- A bundle of thin insulated wires leaves the end of a steel tube that turns up to 270° each way. This part keeps the tube's edge off the wires.
- Datum: the face of an encoder ring on the tube.
- Tube: 21.5 outside, 19 bore, ending 2 mm above the datum. A groove with a 20.9 floor runs round it from 0.4 to 1.2 mm.
- A fixed circuit board with a 30 mm hole has its underside 3.5 mm above the datum.
- It must go on by hand, without tools in the joint, and stay on at 90 °C.
- Dry, no lubricant.
- 900 needed a year.

The wires rub here at every move, so the part wants a smooth, slippery edge and some spring. Acetal gives both, and turning from rod suits a small round piece.

The bore continues the tube's 19 mm and opens over a 1.5 mm radius, so the wires bend over a round lip. The skirt slips over the tube with 0.04 of play and is 1 mm thick. Inside it two opposite lugs, 5 mm wide, reach 0.3 mm into the groove; a taper below each opens the ring as the guard is pushed on.

A bead all round can't be pushed on by hand. It must stretch from 20.9 to 21.5, or 2.9%; at 2000 N/mm² the skirt's 2 mm² alone then pull with about 115 N round the ring and press on the tube with 2π times that, about 700 N. Up the 29° taper, with friction of 0.2, that takes a push of about 600 N, where a hand gives perhaps 150. With two lugs the ring goes oval instead of stretching: each lug presses with about 16 N, and under 30 N push the guard on. Its sides midway between the lugs then come in by about 0.3 mm, so the skirt is cut back inside by 0.4 mm over about 100° there, which leaves 0.6 of wall. A small end mill in the same lathe clears the bead beside the lugs and cuts the sides back. The wires, bent outward over the lip, press the guard down, so two lugs are enough to hold it.

Acetal grows more than steel. Over 70 K the lugs move out by about 0.07 mm, which leaves 0.23 of catch at 90 °C.

At 3.5 mm high and 23.5 across, the guard ends level with the board's underside and stays 3 mm clear of the hole's edge.

The model, in build123d:

```python
"""Wire guard large. The wires leave the turning tube over its round lip. Its two lugs snap into the tube's groove, and at 90 C still catch by 0.23."""

from types import SimpleNamespace
from build123d import *

BAND_W = 7.5
BAND_T = 1.5
BAND_LAP = 1.5  # a band reaches this far past its collar's end
BAND_GRIP = 1
SEAM_GAP = 2  # from a collar's end to the nose of the housing that turns on it
SLIP = 0.04  # play of pilots
BULKHEAD_T = 3
PLATE_T = 4
RING_H = 5
RING_GAP = 1.5
GUARD_SEAT = 2
GUARD_LIP = 1.5
GUARD_WALL = 1
GUARD_BEAD = 0.3
GUARD_CATCH = 1.2
GUARD_LUG_ARC = 27  # degrees, which make each of the two lugs 5 wide
GUARD_EASE, GUARD_EASE_ARC = 0.4, 100  # midway between them the skirt is cut back, so that the ring can go oval
BOARD_T, STANDOFF_BRAKE, STANDOFF_MID, YOKE_T = 1.6, 14, 10, 2
YOKE_Z = PLATE_T + STANDOFF_BRAKE
ENCODER_Z = YOKE_Z + YOKE_T
DRIVE_Z = ENCODER_Z + BOARD_T + STANDOFF_MID
OUTPUT_RING_Z = ENCODER_Z + BOARD_T + RING_GAP
BEARING_W = 7
PILOT_H = 6
COVER_LIP = 1.5
RETAINER_GROOVE = 0.9


def joint_size(**sizes):
    """A joint module: z runs along its axis toward the cap, +x out of its side port, from where the two axes cross."""
    j = SimpleNamespace(**sizes)
    j.collar = j.ring_w + BAND_W - BAND_LAP
    j.collar_d = j.seam - 2 * BAND_T
    j.band_bore = j.collar_d - BAND_GRIP
    j.dowel_r = (j.bore + j.throat) / 4
    j.face = j.collar - j.out  # the reducer's output face
    j.nose = j.face + SEAM_GAP
    j.gear_z = j.face + j.m + 1  # under the heads of the reducer's screws
    j.stack_z = j.seat + 1 + j.winding
    j.deck = j.stack_z + j.stack + j.winding + 1 + BULKHEAD_T
    j.front_bearing = j.face + PILOT_H - BEARING_W
    j.rear_bearing = j.seat - COVER_LIP - BEARING_W
    j.retainer = j.rear_bearing - RETAINER_GROOVE
    j.register = j.seals[1] - 3  # the reducer centres the bearing cover here
    j.cap_seat = j.deck + DRIVE_Z + BOARD_T + j.cap_post
    return j


LARGE = joint_size(
    name="large", d=122, seam=116, crown=720, top=76, out=79, port=67, wall=3.5, blend=(63.5, 61.5), cap_r=9, dish=86, ring_w=7,
    rim=(2, 39, 64.5), cap_edge=(20, 45, 66.5), posts=(45, 135, 225, 315), post_r=50.5,
    bore=104, throat=88, throat_floor=42, screws=24, m=4, radial_screw=12, long_screw=35, out_screw=16,
    gear_d=110, gear_pcd=102, output_d=88, output_pcd=77, pilot=64, cam_w=10, seat=-33, cover_t=4, cord=1.5, seals=(67, 90),
    bearing=(30, 42), wave=(41.6, 35, 2), shaft_bore=24, tube=(22, 19),
    stator_d=85, stack=23, winding=5.5, gap_d=63, rotor_bore=51, stack_rim=2.2, leads=(36.5, -22), lead_hole=14,
    deck_d=108.5, board_d=106, board_bore=30, notch=(38, 40), brake_at=180, cap_post=25,
    sockets={"port": (10, 29, -18), "tube": (-24, -18, 55), "motor": (21, -27.5, 14), "brake": (-41, -10, 0), "in": (-24, 33, 0), "out": (-22, 23, 0),
             "winding": (28, -12, 0)},  # x, y, way out
    link_at=155, tube_tie=150, camera_tie=(26, -4),
    power_pins=3, motor_amps=15, rated=130, peak=204, speed=180)


def half_section(*points):
    """The half section of a round piece through (diameter, z); a third entry marks the middle of an arc."""
    spots = [(-p[0] / 2, p[1]) for p in (*points, points[0])]
    with BuildSketch(Plane.XZ) as section:
        with BuildLine():
            for k, p in enumerate(points):
                if len(p) == 3:
                    ThreePointArc(*spots[k - 1:k + 2])
                elif len(points[(k + 1) % len(points)]) == 2:
                    Line(*spots[k:k + 2])
        make_face()
    return section.sketch


def guard_groove(j):
    """The diameter of its floor, and the height of the wall that the wire guard's lugs catch under."""
    return j.tube[0] - 0.5 - 2 * GUARD_BEAD, j.deck + OUTPUT_RING_Z + RING_H + GUARD_CATCH


def wire_guard_profile(j):
    seat, bore, top = j.tube[0] - 0.5 + SLIP, j.tube[1], GUARD_SEAT + GUARD_LIP
    outer = j.tube[0] - 0.5 + 2 * GUARD_WALL
    return [(seat + 0.4, 0), (outer, 0), (outer, top), (bore + 2 * GUARD_LIP, top), (bore + 0.6 * GUARD_LIP, top - 0.3 * GUARD_LIP, "arc"), (bore, GUARD_SEAT), (seat, GUARD_SEAT),
            (seat, 0.2)]


def guard_lug_profile(j):
    """Its root lies inside the skirt's wall."""
    root, bead, catch = j.tube[0] - 0.5 + SLIP + 0.2, guard_groove(j)[0], GUARD_CATCH - 0.05
    return [(root, 0.2), (root, catch), (bead, catch), (bead, catch - 0.2)]


def guard_ease_profile(j):
    """What is cut from the skirt's sides; the mill runs 0.1 past the seat."""
    d, end = j.tube[0] - 0.5 + SLIP + 2 * GUARD_EASE, GUARD_SEAT + 0.1
    return [(d - 2, -1), (d, -1), (d, end), (d - 2, end)]


def opposite(arc, middle, profile):
    """Two opposite pieces of a ring, each of this arc; they lie on the x axis, turned by middle."""
    with BuildPart() as piece:
        revolve(half_section(*profile), Axis.Z, revolution_arc=arc)
    return [Rot(0, 0, middle + turn - arc / 2) * piece.part for turn in (0, 180)]


j = LARGE

with BuildPart() as guard:
    revolve(half_section(*wire_guard_profile(j)), Axis.Z)
    add(opposite(GUARD_EASE_ARC, 0, guard_ease_profile(j)), mode=Mode.SUBTRACT)
    add(opposite(GUARD_LUG_ARC, 90, guard_lug_profile(j)))

result = guard.part
```
